- Ties together the front ends of a wafer dryer's rotor cage; the cassette enters through it.
- Datum: spin axis, x toward the cassette's feet, y sideways.
- Cassette running corners: (116, ±62.3) and (−34.4, ±121.8) mm, the latter turned 23°; all are rounded to 1.5 mm in the root. The ring must stay clear of them.
- Welded to its rear face: four flats, 31.75 x 9.5 mm, outer corners at (136, ±65.5) and (−29.5, ±141.5); a 19 mm round at (−141.5, 0); two blocks, 30° either side of −x, standing from 124 to 139.5 mm radius; two 9.5 mm rod feet lying along ±70°, out to 148.5 mm radius; a 20 mm weight at 139 mm radius, −14°.
- That weight adds 1,600 g mm toward −y, to be cancelled here.
- Bar ends pull outward with up to 1,500 N at 2,000 rpm.
- Bowl bore 381 mm, 30 mm to stay free.
- Deionised water, acid traces, 80 °C.
- 100 a year.

The ring is welded and wet, so it is 316L: a laser-cut blank, faced and milled, with the rim turned. At 305 mm across it leaves 38 mm to the bowl and still reaches past the 19 mm round, whose outside is at 151 mm.

The opening is a 124 mm radius circle, which gives the two blocks their full footing. It is cut back where the cassette passes. Each notch lies 0.5 mm behind the running faces, so the cassette rides on the bars and not on the ring. The notch corners are rounded to 2.5 mm for the cutter, which still leaves them 0.3 mm behind the 1.5 mm roots of the running corners. At the feet about 21 mm of ring remains, 6 mm thick.

Four recesses, 20 mm across and 2 mm deep, take about 2,180 g mm from the −y side, and an 11.5 mm through hole takes 690 from the other. The difference, about 1,490 g mm, nearly cancels the weight's side pull. The rest is left to trimming after the spin test.

The model, in CadQuery:

```python
"""Front ring."""

from math import cos, radians, sin
import cadquery as cq

ROTOR_D = 305
RIM_CHAMFER = 0.6
EDGE = 0.5
RING_T = 6
OPENING_R = 124
NOTCH_R = 2.5
NOTCH_RELIEF = 0.5  # behind shoulder and lip; their ramps lift the cassette off the ring
TRIM_HOLE_D, TRIM_HOLE_R, TRIM_HOLE_ANGLE = 11.5, 138.5, 84
RECESS_D, RECESS_DEPTH, RECESS_ANGLES = 20, 2, (220, 235, 295, 310)  # in the ring's front face
FLOOR_R = 0.5
BAR_W, BAR_T = 31.75, 9.525
SHOULDER_W = 20
LIP_T = 3.2
UPPER_BAR = (-29.5, 141.5, 247)  # x and y of the outer corner, and the way the lip points
LOWER_BAR = (136, 65.5, 180)


def polar(r, angle):
    return r * cos(radians(angle)), r * sin(radians(angle))


def circles(part, d):
    return part.edges("%CIRCLE").filter(lambda e: abs(2 * e.radius() - d) < 1e-4)


def ring_opening():
    """Round, and cut back to the bars' shoulders for the cassette's flanges and feet."""
    shoulder, lip = SHOULDER_W - NOTCH_RELIEF, LIP_T - NOTCH_RELIEF
    x, y, _ = LOWER_BAR
    foot_x, foot_y, arch_y = x - shoulder, y - lip, y - BAR_T
    feet = (
        cq.Workplane("XY")
        .moveTo(0, -foot_y)
        .lineTo(foot_x, -foot_y)
        .lineTo(foot_x, -arch_y)
        .threePointArc((OPENING_R + 1, 0), (foot_x, arch_y))
        .lineTo(foot_x, foot_y)
        .lineTo(0, foot_y)
        .close()
        .extrude(RING_T)
    )
    x, y, angle = UPPER_BAR
    notch = (
        cq.Workplane("XY")
        .box(BAR_W, BAR_W, RING_T, centered=False)
        .translate((shoulder, lip, 0))
        .rotate((0, 0, 0), (0, 0, 1), angle)
        .translate((x, y, 0))
    )
    return (
        cq.Workplane("XY")
        .circle(OPENING_R)
        .extrude(RING_T)
        .union(feet)
        .union(notch)
        .union(notch.mirror("XZ"))
        .edges("|Z")
        .fillet(NOTCH_R)
    )


ring = (
    cq.Workplane("XY")
    .circle(ROTOR_D / 2)
    .extrude(RING_T)
    .faces("|Z")
    .edges()
    .chamfer(RIM_CHAMFER)
    .cut(ring_opening())
)

# the opening's edges, inside the rim
inside = cq.selectors.BoxSelector(
    (-TRIM_HOLE_R, -TRIM_HOLE_R, -1), (TRIM_HOLE_R, TRIM_HOLE_R, RING_T + 1), boundingbox=True
)
ring = ring.faces("|Z").edges(inside).chamfer(EDGE)

ring = ring.pushPoints([polar(TRIM_HOLE_R, TRIM_HOLE_ANGLE)]).circle(TRIM_HOLE_D / 2).cutThruAll()
ring = circles(ring, TRIM_HOLE_D).chamfer(EDGE)

ring = (
    ring.pushPoints([polar(TRIM_HOLE_R, a) for a in RECESS_ANGLES])
    .circle(RECESS_D / 2)
    .cutBlind(RECESS_DEPTH)
)
ring = circles(ring, RECESS_D).edges("<Z").chamfer(EDGE)
ring = circles(ring, RECESS_D).edges(">Z").fillet(FLOOR_R)

result = ring
```
